Job: seal the screw cap of a 70 L spray tank on a drone, and stay in the cap when it comes off.

All sizes are diameters about the neck's axis unless noted.
- The tank's lip is HDPE, faced flat from 128 to 146 mm.
- Inside the cap a spigot of 136.8 mm hangs down, and the cap's bore outside it is 154.9 mm.
- A round rib in the cap, from 140 to 145 mm, presses toward the lip. With the cap tight it stops 2.4 mm above it.
- The cap is turned by a gloved hand, several times a day.
- Pressure in the tank stays near 1 kPa; the mix splashes against the seal in flight.
- It meets water-based sprays, liquid fertiliser and sunlight.
- 400 a year, plus spares.

A flat ring is enough for 1 kPa, and it can be cut from sheet on a steel-rule die, which costs little for 400 a year and for spares. EPDM stands up to water, fertiliser and sun. It swells in oils, so oil-based concentrates would need another rubber.

The sheet is 3 mm thick. The rib leaves 2.4 mm, a squeeze of 20 %, and works on a band 2.5 mm wide. In solid EPDM of the common 60 Shore A, a hand can't close the cap that far. At about 1 MPa the band's 1120 mm² push back with 1.1 kN; with a friction of 0.3 at a radius of 71 mm the seal alone takes 24 N m, and the thread adds to that. A gloved hand gives 10 to 15 N m. So the ring is cut from closed-cell EPDM sponge. At this squeeze it presses with about 0.05 MPa, or 56 N, and the cap closes with 2 to 3 N m. A hand that turns harder is stopped by the spigot, which meets the lip 0.6 mm further down; the sponge is then squeezed by 40 %, which it stands.

The bore is 134 mm, 2.8 mm under the spigot. Stretched over it, the ring stays in the cap when that is unscrewed. Solid rubber would hold with 0.8 mm, but sponge grips the spigot more weakly. The outside is cut to 151 mm. Stretched on the spigot it grows by about 2.7 mm, to just under 154 mm, and fits the cap's bore; cut to 154 mm, it would grow too wide for it. When pressed, the rubber can move into the free space beside the rib. The ring covers the whole width of the rib with some to spare.

The part in build123d (millimetres):

```python
"""Cap gasket, cut from closed-cell EPDM sponge."""

from build123d import *

CAP_CORE = 155.5
GASKET_T = 3


def spun(profile):
    """A turned body from its half section (radius, z)."""
    with BuildPart() as body:
        with BuildSketch(Plane.XZ):
            Polygon(*profile, align=None)
        revolve(axis=Axis.Z)
    return body.part


def ring(bore, d, z0, z1):
    return spun([(bore / 2, z0), (d / 2, z0), (d / 2, z1), (bore / 2, z1)])


CAP_SPIGOT = (133.6, 136.8)
GASKET = (CAP_SPIGOT[1] - 2.8, CAP_CORE - 4.5)  # as cut; stretched over the spigot, it stays in the cap

result = ring(*GASKET, 0, GASKET_T)
```
